Leaks under the bed of a wafer grinder have to be caught before they reach the floor, and held where a sensor notices them. Measured from the machine's middle (x), front face (y) and floor (z), the tray lies between two steel bearers with inner faces at x ±280 mm and two steel cross beams with inner faces at y 202 and 1398 mm; all four reach from z 70 to 230 mm, and no water may pass between them and the tray. Drips fall from a 40 mm hole above x 0, y 300 mm, and an optical leak sensor, 36 x 44 mm, is stuck down at x 0, y 1300 mm and answers to about 1 mm of water. A burst hose can give 10 L/min of deionised water, the room is at 20 to 25 °C, and 40 trays are needed a year.

The tray must hold water long enough for someone to act on the sensor's alarm, and it must be tight against a welded steel frame. I make it of 2 mm DC01 sheet, laser-cut and bent, because that welds straight to bearers and beams and is powder-coated together with them.

Only the two long edges are folded up, 36 mm high. The cross beams serve as the ends, so there are no folded corners to close, just a tight weld at each end and along the top of each fold. Without the long welds, water running down a bearer would slip behind the fold to the floor. The channel is 558 x 1194 mm, which leaves 1 mm free on each side between the four beams. At the full 560 x 1196 mm it would have no play, and a bend or a beam that strays by half a millimetre would keep it from going in. The welds bridge the gap, at a cost of 0.1 L.

Inside it holds 554 x 1194 x 34 mm, or 22.5 L. That is a little over two minutes of the worst leak.

The floor is level, so the sensor can sit far from the drip hole. The price is a late alarm for a slow drip: 1 mm of water over the whole floor is already about 0.7 L, and on a coated floor water stands about 3 mm deep before it spreads, so some 2 L can gather before it reaches the sensor.

The part in FreeCAD (millimetres):

```python
"""Middle tray. The origin is the middle of its underside, at x 0, y 800, z 84 mm in the machine."""

import FreeCAD as App
import Part
from FreeCAD import Vector


DEPTH = 1480
SHEET, BEND = 2, 2
BEAM_W = 80
CROSS_BEAM_Y = (162, DEPTH - 42)
BEARER_X = 320
BEARER_L = CROSS_BEAM_Y[1] - CROSS_BEAM_Y[0] - BEAM_W
TRAY_H = 36
MIDDLE_TRAY_W = 2 * BEARER_X - BEAM_W
PLAY = 1  # free on each side between tray and beams; the welds bridge it


def rounded_block(width, length, height, z, r):
    """A block centred on the Z axis, standing at z, with its two long bottom edges rounded."""
    block = Part.makeBox(width, length, height, Vector(-width / 2, -length / 2, z))
    edges = [
        e for e in block.Edges
        if abs(e.CenterOfMass.z - z) < 0.01 and abs(abs(e.CenterOfMass.x) - width / 2) < 0.01
    ]
    return block.makeFillet(r, edges)


w, length = MIDDLE_TRAY_W - 2 * PLAY, BEARER_L - 2 * PLAY

outer = rounded_block(w, length, TRAY_H, 0, BEND + SHEET)
# The hollow runs out past both ends and the top
inner = rounded_block(w - 2 * SHEET, length + 20, TRAY_H, SHEET, BEND)
drip = outer.cut(inner)

result = drip
Part.show(result)
```
